Eight of these in each stand, 160,000 a year, hold two wooden shelves between welded side frames of 25 mm tube. Each joins the side of a horizontal tube, level with its axis, to the underside of a shelf; an M6 screw with an 18 mm washer comes up from below, 26 mm from the tube's face. The device on a shelf puts about 25 N on each, and the welded frames can leave the screw up to 1.5 mm out of place in any direction.

A flat lug is enough, and at this number it is pierced and blanked from strip in one stroke. I make it of 3 mm S355, 40 × 30 mm. At the tube, 25 N × 26 mm on 45 mm³ is only about 14 MPa.

The hole is 9 mm for an M6 screw, which gives 1.5 mm of float all round to take up the frame's error. The 18 mm washer still covers it. The hole lies 26 mm from the welded edge, and 14 mm of metal beyond its centre supports the washer fully.

The welded end is almost square, with 1.5 mm corners, so that nearly its whole 30 mm width meets the tube. The free corners have an 8 mm radius, because hands reach under the shelf there.

CAD program (FreeCAD, mm):

```python
"""Shelf tab. The origin is the hole's centre on the upper face, where the shelf lies; the tube's face is at x = 26."""

import FreeCAD as App
import Part
from FreeCAD import Vector

TAB_L, TAB_W, TAB_T, TAB_R, TAB_HOLE, TAB_REACH = 40, 30, 3, 8, 9, 26  # the wide hole takes up the weldments' scatter


def upright_edges(shape, side):
    """The upright edges on one side of the origin: 1 for +x, -1 for -x."""
    return [e for e in shape.Edges if e.BoundBox.ZLength > TAB_T / 2 and side * e.CenterOfMass.x > 0]


tab = Part.makeBox(TAB_L, TAB_W, TAB_T, Vector(TAB_REACH - TAB_L, -TAB_W / 2, -TAB_T))
tab = tab.makeFillet(TAB_T / 2, upright_edges(tab, 1))
tab = tab.makeFillet(TAB_R, upright_edges(tab, -1))
tab = tab.cut(Part.makeCylinder(TAB_HOLE / 2, TAB_T + 2, Vector(0, 0, -TAB_T - 1)))

result = tab
Part.show(result)
```
